Closes the gearbox in each foot of a toy robot. Datum: the wheel axle's axis, in the plane of the motor's front face. Positions are (back, up); heights run toward the cover.

- The case meets it at height 1.0, with 3.8 mm sockets at (-9.6, 12.2) and (18, 19).
- 2 mm axle; the wheel starts at height 9.7. Stall torque 0.1 N m.
- Motor at (26.6, 4.5): can 20.1 mm across and 15.1 mm over its two flats, one of which faces the first gear's pin; nose 6.15 mm across and 1.6 high. A 3.6 mm pinion cap reaches height 10.4.
- Pins of 1.5 mm end at height 8, at (16.6, 4.0) and (7.1, 7.1). Their gears are 16.6 mm across, with top faces at 5.8 and 3.1. Allow 0.2 mm of end play.
- The axle's gear is 15.6 mm across.
- The foot shell has pegs 4.2 mm across and 2.5 long, in line with the sockets. The pegs' shoulders stand at height 9.2.
- Greased, some floor dust. 200,000 a year.

Every gear axis needs support on this side, so the cover is one acetal moulding with all bearings in a single half of the tool. Walls are 1.3 mm and the roof runs from 7.4 to 9.1 mm. Rooms of 9 mm radius clear the 8.3 mm gears.

The axle's bore is 2.15 mm with a 2.9 mm land, in a boss that ends 0.2 mm short of the wheel. Bosses with 1.54 mm holes hold the pins, and their faces at height 6.0 give the first gear its end play.

The second gear lies lower, but the first one passes 1.7 mm from its axis, so a longer boss would foul. A separate 2.4 mm post, set 2.8 mm to the far side, comes down to height 3.3 instead. For the same reason the saddle round the motor's nose is only half a ring.

Two columns carry spigots and pilot holes for 2 mm screws. Their outer ends are counterbored for the foot's pegs, so the shell locates the gearbox without more screws.

The model, in build123d:

```python
"""Foot gear cover. x runs back, y up, and z is the height from the motor's front face; the wheel axle's axis is at x -39, y 12."""

import math
from build123d import *

DRAFT = 1.0
PIN_DRAFT = 0.7
SMALL = dict(d=2.0, long=6, head=3.8, high=1.66, pilot=1.5, clear=2.3, boss=4.4, spigot=3.6, bore=4.3, tube=6.7)
SPIGOT_HIGH = 1.0
PILOT_DEPTH = 8
STAGE = 10
CAN = (20.1, 15.1, 25)
CAN_NOSE = (6.15, 1.6)
PINION_CAP = (3.6, 10.4)
PIN = (1.5, 16)
AXLE_D = 2
AXLE_PLAY = 0.15
LEAD = 0.3
GEARS = {"First": (32, 8, 3.9, 5.8, 0.6), "Second": (32, 10, 0.9, 3.1, -2.6), "Third": (30, 10, -2.2, 0.1, -9.7)}
END_PLAY = 0.2
CASE_WALL = 1.3
CASE_JOINT = 1.0
CASE_ROOF = 7.4
CASE_OUT = 9.1
GEAR_ROOM = 9.0
BEARING_D = 5.6
WHEEL_X = (14.4, 19.4)
WHEEL_AXLE = (-39, 12)
FOOT_TRAIN = (45, -18, 3)
FOOT_MOTOR_X = 4.7
FOOT_COLUMNS = [(-48.6, 24.2), (-21, 31)]
TOP = Plane.XY


def tan(degrees):
    return math.tan(math.radians(degrees))


def polar(centre, radius, degrees):
    return (centre[0] + radius * math.cos(math.radians(degrees)), centre[1] + radius * math.sin(math.radians(degrees)))


def bearing(a, b):
    return math.degrees(math.atan2(b[1] - a[1], b[0] - a[0]))


def rect(u0, u1, v0, v1):
    return [(u0, v0), (u1, v0), (u1, v1), (u0, v1)]


def around(at, wide, high):
    return rect(at[0] - wide / 2, at[0] + wide / 2, at[1] - high / 2, at[1] + high / 2)


def bar(a, b, wide, past=0.0):
    """A rectangle from a to b that runs on past both."""
    way = bearing(a, b)
    a, b = polar(a, -past, way), polar(b, past, way)
    return [polar(p, wide / 2, way + turn) for p, turn in ((a, -90), (b, -90), (b, 90), (a, 90))]


def sketch(points, inset=0.0, r=0.0, height=0.0):
    """The edges of a polygon, moved inward by inset; a corner is rounded by its third number, or by r."""
    if sum(a[0] * b[1] - a[1] * b[0] for a, b in zip(points, [*points[1:], points[0]])) < 0:
        points = points[::-1]
    spots, bends = [Vector(p[0], p[1], height) for p in points], []
    for k, p in enumerate(spots):
        a, b = (p - spots[k - 1]).normalized(), (spots[(k + 1) % len(spots)] - p).normalized()
        turn = math.atan2(a.cross(b).Z, a.dot(b))
        p = p + Vector(-a.Y - b.Y, a.X + b.X) * (inset / (1 + a.dot(b)))
        radius = (points[k][2] if len(points[k]) > 2 else r) * (abs(turn) > 1e-3)
        radius = radius and max(radius - inset * math.copysign(1, turn), 0.2)
        reach = radius * abs(math.tan(turn / 2))
        bends.append((p - a * reach, a, p + b * reach, radius))
    edges = []
    for (start, way, end, radius), after in zip(bends, [*bends[1:], bends[0]]):
        edges += [Edge.make_tangent_arc(start, way, end)] if radius else []
        edges += [Edge.make_line(end, after[0])] if (after[0] - end).length > 1e-6 else []
    return edges


def flank(a, b):
    """The face between an edge and its like on the next level."""
    if a.geom_type == GeomType.LINE:
        return Face(Wire.make_polygon([a @ 0, a @ 1, b @ 1, b @ 0]))
    return Face.make_surface_from_curves(a, b)


def closed(faces):
    solid = Solid(Shell(faces))
    return solid if solid.volume > 0 else Solid(solid.wrapped.Reversed())


def pad(plane, points, *levels, r=0.0, edge=0.0):
    """An outline lofted through levels (height, inset); edge rounds the last one."""
    rings = [sketch(points, inset, r, height) for height, inset in levels]
    solid = closed([Face(Wire(rings[0])), Face(Wire(rings[-1])), *(flank(a, b) for low, high in zip(rings, rings[1:]) for a, b in zip(low, high))])
    if edge:
        solid = solid.fillet(edge, solid.edges().filter_by_position(Axis.Z, levels[-1][0] - 1e-3, levels[-1][0] + 1e-3))
    return plane.location * solid


def prism(plane, points, start, end, draft=DRAFT, inset=0.0, r=0.0, edge=0.0):
    """An outline extruded from start to end, narrowing by draft."""
    return pad(plane, points, (start, inset), (end, inset + abs(end - start) * tan(draft)), r=r, edge=edge)


def turned(plane, at, profile):
    """A profile (radius, height; a third number rounds that corner) revolved about the plane's normal."""
    face = Plane.XZ.location * Face(Wire(sketch(profile)))
    return plane.location * Pos(at) * Solid.revolve(face, 360, Axis.Z)


def post(plane, at, d, start, end, draft=0.0, lead=0.0):
    """A round post of diameter d at start, narrowing by draft toward end, where lead chamfers it."""
    tip, back = d / 2 - abs(end - start) * tan(draft), math.copysign(lead, end - start)
    return turned(plane, at, [(0, start), (d / 2, start), *([(tip, end - back)] if lead else []), (tip - lead, end), (0, end)])


def bore(d, start, end, at=(0, 0), plane=TOP):
    """A straight hole with a lead-in at start."""
    way = math.copysign(1, end - start)
    return turned(plane, at, [(0, start - way), (d / 2 + LEAD, start - way), (d / 2 + LEAD, start), (d / 2, start + way * LEAD), (d / 2, end), (0, end)])


def fuse(*solids):
    """Adds features to the piece being built."""
    add(list(solids))


def cut(*solids):
    add(list(solids), mode=Mode.SUBTRACT)


def hollow(room, *standing):
    """Cuts the room out of the piece being built, and leaves these ribs and bosses standing in it."""
    cut(room.cut(*standing) if standing else room)


def pilot(plane, at, start, end, screw, deepest=PILOT_DEPTH):
    """A cored hole for a screw's thread, with a lead-in."""
    way, r = math.copysign(1, end - start), screw["pilot"] / 2
    end = start + way * min(abs(end - start), deepest * screw["pilot"])
    return turned(plane, at, [(0, start - way), (r + 0.3, start - way), (r + 0.3, start), (r + 0.05, start + way * 0.3),
        (r + 0.05 - abs(end - start) * tan(PIN_DRAFT), end), (0, end)])


def bearing_hole(plane, at, d, start, end, land=3.0):
    """A bore that fits for land from start, and is relieved from there to end."""
    step = start + math.copysign(land, end - start)
    return turned(plane, at, [(0, start), (d / 2, start), (d / 2, step), (d / 2 + abs(end - step) * tan(PIN_DRAFT), end), (0, end)])


def can_room(grown, start, end, draft=0.0):
    """The motor's round can with its two flats, which face along x."""
    return post(TOP, (0, 0), CAN[0] + 2 * grown, start, end, draft) & prism(TOP, around((0, 0), CAN[1] + 2 * grown, 2 * CAN[0]), start, end, draft)


def train(output, bearings):
    """The axes of a train as (back, up), from the motor's to the output's."""
    axes = [output]
    for way in bearings:
        axes.insert(0, polar(axes[0], STAGE, way))
    return axes


def clusters(axes):
    return list(zip(GEARS, axes[1:-1]))


def at_motor(axes):
    return Pos(axes[0]) * Rot(0, 0, bearing(axes[1], axes[0]))


def gear_housing(axes, columns, end, grown):
    """The outside of one half of a gearbox, or with grown 0 its inside, from the joint to end."""
    rounds = [post(TOP, at, 2 * (GEAR_ROOM + grown), CASE_JOINT, end, DRAFT) for at in axes[1:]]
    webs = [prism(TOP, bar(at, min(axes, key=lambda a: math.dist(a, at)), 3.0), CASE_JOINT, math.copysign(5, end)) for at in columns if grown]
    return rounds[0].fuse(*rounds[1:], *webs)


FOOT_AXES = train(WHEEL_AXLE, FOOT_TRAIN)
axes = FOOT_AXES
columns = FOOT_COLUMNS
axle = AXLE_D
reach = WHEEL_X[0] - END_PLAY - FOOT_MOTOR_X

face = GEARS["First"][3] + END_PLAY
with BuildPart() as p:
    fuse(gear_housing(axes, columns, CASE_OUT, CASE_WALL), at_motor(axes) * can_room(CASE_WALL + 0.35, CASE_JOINT, CASE_OUT, DRAFT))
    fuse(*(post(TOP, at, SMALL["tube"] + 0.4, CASE_JOINT, CASE_OUT, PIN_DRAFT) for at in columns), post(TOP, axes[-1], BEARING_D, CASE_ROOF + 0.5, reach, PIN_DRAFT))
    bosses = [post(TOP, at, axle + 2.6 if at is axes[-1] else 4.0, face, CASE_OUT, -DRAFT) for at in axes[1:]]
    stops = [post(TOP, polar(at, 2.8, bearing(before, at)), 2.4, GEARS[name][3] + END_PLAY, CASE_ROOF + 0.5, -DRAFT)
        for (name, at), before in zip(clusters(axes)[1:], axes[1:])]
    hollow(gear_housing(axes, (), CASE_ROOF, 0).fuse(at_motor(axes) * can_room(0.35, CASE_JOINT, CASE_ROOF, DRAFT)), *bosses)
    fuse(*stops)
    saddle = post(TOP, (0, 0), CAN_NOSE[0] + 3, 0.1, CASE_ROOF + 0.5, -DRAFT) & prism(TOP, rect(-0.5, 10, -10, 10), 0.1, CASE_ROOF + 0.5, -DRAFT)
    fuse(at_motor(axes) * saddle.cut(post(TOP, (0, 0), CAN_NOSE[0] + 0.1, 0, CASE_OUT, PIN_DRAFT)),
        *(post(TOP, at, SMALL["spigot"], CASE_JOINT + 0.5, CASE_JOINT - SPIGOT_HIGH, DRAFT) for at in columns))
    cut(bearing_hole(TOP, axes[-1], axle + AXLE_PLAY, reach + 0.01, 0), *(bore(PIN[0] + 0.04, face, PIN[1] / 2 + 0.1, at) for _, at in clusters(axes)),
        post(TOP, axes[0], PINION_CAP[0] + 1, CASE_ROOF - 1, CASE_OUT + 1))
    cut(post(TOP, axes[-1], axle + 1.6, face - 0.1, face + 0.7, 45))
    cut(*(pilot(TOP, at, CASE_JOINT - SPIGOT_HIGH, CASE_OUT, SMALL) for at in columns),
        *(post(TOP, at, SMALL["bore"] + 0.2, CASE_OUT - 3, CASE_OUT + 1) for at in columns))

result = p.part
```
